When the filter lid of a pool robot is shut, something must keep the filter basket from rattling. When the catch lets go, the lid's free edge should rise by itself, so that a finger gets under it.

- Datum: end face of a socket boss under the lid, 9 mm in diameter and facing down.
- Socket: 5.6 mm at the mouth, narrowing by 0.6° a side, 29 mm deep.
- With the lid shut, the basket's flat cover is 12.2 mm below the datum.
- The hinge is 112 mm behind the socket and the lid's free edge 46 mm ahead of it. The lid weighs about 0.2 kg.
- Wanted: 10 to 20 N on the cover when shut, and at least 4 mm of lift at the free edge.
- Push-in fit by hand, no glue.
- Shut for months in chlorinated water and heat.
- 40,000 a year.

It has to act as a spring after months of squeeze in warm pool water, so it is silicone of 40 Shore A, pressed in a mould.

The free length is 16 mm against a 12.2 mm gap, so the lid squeezes it by 3.8 mm, or 24%. A solid 9 mm plug would be too stiff, so the body is a tube with a wall of 1.6 to 2 mm and a section of about 40 mm². Rubber stiffens as it is squeezed: at 12.2 / 16 = 0.763 of its length and with a modulus near 1.6 MPa, the force is 40 × 1.6 / 3 × (1 / 0.763² − 0.763) ≈ 20 N when new. That is the top of the range, and a batch 5 Shore harder would press with about 25 N. So the silicone must be changed to 35 Shore A before it is ordered: with a modulus near 1.3 MPa, it gives about 17 N from the same mould. That easily lifts 0.2 kg, and 3.8 mm at the buffer becomes 3.8 × 158 / 112 = 5.4 mm at the free edge.

An 8 mm stem, 5.9 mm across at its root, is 0.3 mm over the socket and holds by friction. Its tapered tip starts it by hand. The body's shoulder seats on the boss.

The part in OpenSCAD (millimetres):

```openscad
// Lid buffer. Drawn for 40 Shore A, to be ordered in 35 Shore A. Squeezed by a quarter, it holds the basket down and lifts the lid's edge once the latch lets go.

$fn = 96;

BUFFER_D = 9;
BUFFER_STEM = 5.6;
BUFFER_LENGTH = 16;

r = BUFFER_D / 2;
stem = BUFFER_STEM / 2 + 0.15;

module buffer() {
    rotate_extrude()
        polygon([
            [0, 8],
            [stem - 0.6, 8],
            [stem - 0.1, 7],
            [stem, 0],
            [r, 0],
            [r - 0.2, -BUFFER_LENGTH],
            [r - 1.8, -BUFFER_LENGTH],
            [r - 2, -2],
            [0, -2]
        ]);
}

buffer();
```
